Our tank's relief valve points sideways into the weather. It needs something on its moving poppet that keeps rain off the seat and that a gloved hand can pull to let the gas out.

Datum: the outer face of the poppet's 18 mm flange. From it an M5 tip sticks out 13 mm. Behind it, at 3 mm, is the end of the valve's spout, 19 mm across; at 8 mm behind it is a collar 25 mm across. The poppet moves 4 mm outward, and the gas leaves round the spout, so don't choke it. Pulling takes 10 to 14 N.

The poppet is only lightly guided, so weight counts. It must be easy to see from the ground. -25 to 40 °C, sun and rain; 400 a year.

Light and easy to see means plastic, coloured through: red PA6. It must be a UV-stabilised grade, as plain PA6 fades and turns brittle in the sun, and the thin skirt would crack first. For 400 a year an injection tool has little to earn, so I turn it from rod.

A skirt runs 7 mm back over the spout and stops 1 mm short of the collar, so rain can't blow straight onto the seat. At 26 mm outside it also covers the collar's edge. Its bore is 23, which leaves a 2 mm ring round the 19 mm spout, 132 mm² for the gas. When the poppet lifts, the gap at the collar grows to 5 mm.

The body stands 20 mm out from the flange, enough for two gloved fingers, and its crown slopes so that water runs off.

The M5 thread is blind and 14.5 deep. It takes the whole 13 mm tip, so the cap seats on the flange, and the closed crown keeps water out of the thread.

The part in CadQuery (millimetres):

```python
"""Relief cap. Keeps the rain off the seat, and is pulled to vent the tank by hand."""

import math
import cadquery as cq


def tan(degrees):
    return math.tan(math.radians(degrees))


def tap_drill(d):
    return math.ceil(round(10 * (d - PITCH[d]), 3)) / 10


PITCH = {4: 0.7, 5: 0.8, 6: 1, 8: 1.25, 10: 1.5, 12: 1.75, 12.7: 25.4 / 13, 16.66: 25.4 / 19, 20: 2.5, 22: 1.5, 24: 1.5, 30: 2}  # of the threads, by diameter
VALVE_TIP = (5, 13)
RED_CAP_D, RED_CAP_L, RED_CAP_SKIRT = 26, 27, 7
RED_CAP_BORE = 23
RED_CAP_THREAD_L = VALVE_TIP[1] + 1.5


def blind_thread(d, length):
    """The room of a tapped hole that runs up from z = 0 and ends in the drill's point."""
    core, drilled = tap_drill(d) / 2, length + 2 * PITCH[d]
    return (
        cq.Workplane("XZ")
        .polyline([(0, 0), (d / 2, 0), (d / 2, length), (core, length), (core, drilled), (0, drilled + core / tan(59))])
        .close()
        .revolve(360, (0, 0, 0), (0, 1, 0))
    )


radius, top = RED_CAP_D / 2, RED_CAP_L - RED_CAP_SKIRT
profile = (
    cq.Sketch()
    .polygon([
        (0, 0),
        (RED_CAP_BORE / 2, 0),
        (RED_CAP_BORE / 2, -RED_CAP_SKIRT),
        (radius, -RED_CAP_SKIRT),
        (radius, top - 7),
        (3, top),
        (0, top),
        (0, 0),
    ])
    .vertices(cq.selectors.NearestToPointSelector((radius, top - 7, 0)))
    .fillet(5)
    .reset()
    .vertices(cq.selectors.NearestToPointSelector((3, top, 0)))
    .fillet(4)
    .reset()
)
cap = (
    cq.Workplane("XZ")
    .placeSketch(profile)
    .revolve(360, (0, 0, 0), (0, 1, 0))
    .cut(blind_thread(VALVE_TIP[0], RED_CAP_THREAD_L))
)

result = cap
```
